- Clamping screw of a breaker terminal. It turns in place: its tip pushes on a copper plate while its thread draws a steel cage forward on to the wire.
- Datum: the plate's front face. F is forward, towards the fitter, in mm.
- Cage: M3.5 x 0.6 thread, 2.05 long. Its front edge moves from F 2.15 to 9.15.
- Two plastic ribs in the case must keep the screw captive. The inner one spans F 11.35 to 12.45 and has a 3.9 hole. The outer one starts at F 15.15 and has a 5.2 hole, through which the driver comes.
- The space between the ribs is 7.2 wide.
- Driver: PZ2, set to 1.2 N·m, which gives about 1,700 N of thrust.
- The tip must not cut through the plate, which is 1 thick.
- Needed: four per breaker, 4,000,000 a year. Air: -25 to 60 °C, sometimes damp.

Four million screws a year call for cold heading and thread rolling. The steel is 23MnB4, hardened after forming and zinc plated.

- **Head:** 6.4 mm across, so it cannot pass the 5.2 mm hole. At 2.4 mm high it has 0.3 mm of play between the ribs.
- **Shank:** 12.6 mm from tip to head, threaded for 12 mm. The cage needs thread up to 9.15 mm.
- **Tip:** chamfered to a flat of 2.7 mm, which spreads the thrust over 5.7 mm² of copper. A point would cut in.
- **Recess:** a cross 1.7 mm deep for the PZ2 driver, with a cone that takes the driver's point.
- **Strength:** between head and cage the thread root, 2.76 mm, carries the whole torque: 16 × 1,200 / (π × 2.76³) = 290 MPa in shear. Below the cage the thrust gives 1,700 / 6.0, about 285 MPa in compression. Hardening leaves a margin over both.

The model, in OpenSCAD:

```openscad
// Terminal screw.

$fn = 96;

THREAD = 3.5;
PITCH = 0.6;
SHANK = 12.6;
HEAD_D = 6.4;
HEAD_H = 2.4;
HEAD_R = 0.3;
CROSS_DEEP = 1.7;
eps = 0.01;

function turned(p, angle) = [
    p[0] * cos(angle) - p[1] * sin(angle),
    p[0] * sin(angle) + p[1] * cos(angle)
];

function arc(centre, r, from, to, steps = 16) = [
    for (i = [0 : steps])
        let (a = from + (to - from) * i / steps)
            centre + r * [cos(a), sin(a)]
];

CROSS = [  // for a PZ2 driver: straight wings
    for (k = [0 : 3], p = [[2.1, -0.5], [2.1, 0.5], [0.95, 0.5], [0.5, 0.95]])
        turned(p, 90 * k)
];
RECESS_CONE = [[1.4, SHANK + HEAD_H], [0.7, SHANK + 0.3], [0, SHANK]];  // takes the driver's point
ROLL_D = THREAD - 0.65 * PITCH;
SCREW_PROFILE = concat(
    [
        [0, 0],
        [THREAD / 2 - 0.4, 0],
        [THREAD / 2, 0.4],
        [THREAD / 2, SHANK - PITCH],
        [ROLL_D / 2, SHANK - PITCH],
        [ROLL_D / 2, SHANK],
        [HEAD_D / 2, SHANK]
    ],
    arc([HEAD_D / 2 - HEAD_R, SHANK + HEAD_H - HEAD_R], HEAD_R, 0, 90),
    RECESS_CONE
);

module screw() {
    difference() {
        rotate_extrude()
            polygon(SCREW_PROFILE);
        translate([0, 0, SHANK + HEAD_H - CROSS_DEEP])
            linear_extrude(CROSS_DEEP + eps)
                polygon(CROSS);
    }
}

screw();
```
